A portable heater has a swinging carrying handle: a round grip above the body, joined at each end to a pivot on the side. Design the link between grip and pivot; 120,000 are needed a year, two per heater.

Datum: the pivot's axis for height, the heater's middle for width, in mm.
- The grip's end is a flat 15 wide and 2 thick, lying level, 98 above the pivot. It stops 111 from the middle.
- The side panel's outer face is at 127.5. Washers fill the next 2.8.
- The pivot is a rivet with a 5 mm shoulder, 4.8 long, that takes the washers and this part.
- A 4 mm stop stud, knurled to grip, sits 19.5 above the pivot and runs in a slot in the panel.
- The handle folds back 90°. The body reaches 72 from the pivot.
- Load: 42 N upward at the grip's end, when the heater is lifted off centre.
- Outdoor use.

The link has to continue the grip's flat, turn a corner and hang beside the panel, so it is a bent strip. I take DC01, 15 x 2, which matches the grip's end for a flush butt weld and fills what the rivet's shoulder leaves. It is stamped in a progressive die and powder coated after welding, with both holes plugged: a coat of 0.06 to 0.08 a side would take most of the pivot's play and line the stud's hole.

The level part bends most. From the upright leg's middle, at 131.3, to the weld is 20.3 mm. So 42 N x 20.3 / 10 mm³ = 85 MPa, below even soft DC01's 140. The upright leg is nearly in pure tension.

The corner has a 14 mm inside radius, which is gentle on the hand and on the steel. The lower end is rounded to the strip's width about a 5.2 pivot hole, 0.2 over the shoulder, so it swings freely. The stud's hole is 4.0 and the knurl bites into it.

The model, in OpenSCAD:

```openscad
// Handle arm, the right one. x runs from the heater's middle, z from the middle of the grip's flat, 98 above the pivot.

$fn = 96;

HALF = 127.5;  // half the width
HANDLE_T = 2;
HANDLE_W = 15;
HANDLE_Z = 291;
HANDLE_R = 16;
GRIP_HALF = 91;
GRIP_RUN = 12;
GRIP_FLAT = 8;
PIVOT_Z = 192;
PIVOT_D = 5;
HANDLE_GAP = 2.8;
STUD_D = 4;
STUD_UP = 19.5;
HANDLE_HALF = HALF + HANDLE_GAP + HANDLE_T;

ARM = HANDLE_Z - PIVOT_Z;
GRIP_END = GRIP_HALF + GRIP_RUN + GRIP_FLAT;

foot = HANDLE_T / 2 - ARM;
bend_x = HANDLE_HALF - HANDLE_R;
bend_z = HANDLE_T / 2 - HANDLE_R;

eps = 0.1;

function bend(r, angles) = [for (a = angles) [bend_x + r * cos(a), bend_z + r * sin(a)]];

// the bent strip in x and z, running past the rounded foot
module strip() {
    step = 360 / $fn;
    end = foot - HANDLE_W / 2 - eps;
    polygon(concat(
        [[GRIP_END, HANDLE_T / 2]],
        bend(HANDLE_R, [90:-step:0]),
        [[HANDLE_HALF, end], [HANDLE_HALF - HANDLE_T, end]],
        bend(HANDLE_R - HANDLE_T, [0:step:90]),
        [[GRIP_END, -HANDLE_T / 2]]
    ));
}

// the arm seen along x, with the pivot at the origin
module across() {
    difference() {
        union() {
            circle(d = HANDLE_W);
            translate([-HANDLE_W / 2, 0])
                square([HANDLE_W, ARM + eps]);
        }
        for (hole = [[0, PIVOT_D + 0.2], [STUD_UP, STUD_D]])
            translate([0, hole[0]])
                circle(d = hole[1]);
    }
}

module arm() {
    intersection() {
        rotate([90, 0, 0])
            linear_extrude(HANDLE_W + 2 * eps, center = true)
                strip();
        translate([GRIP_END - eps, 0, foot])
            rotate([90, 0, 90])
                linear_extrude(HANDLE_HALF - GRIP_END + 2 * eps)
                    across();
    }
}

arm();
```
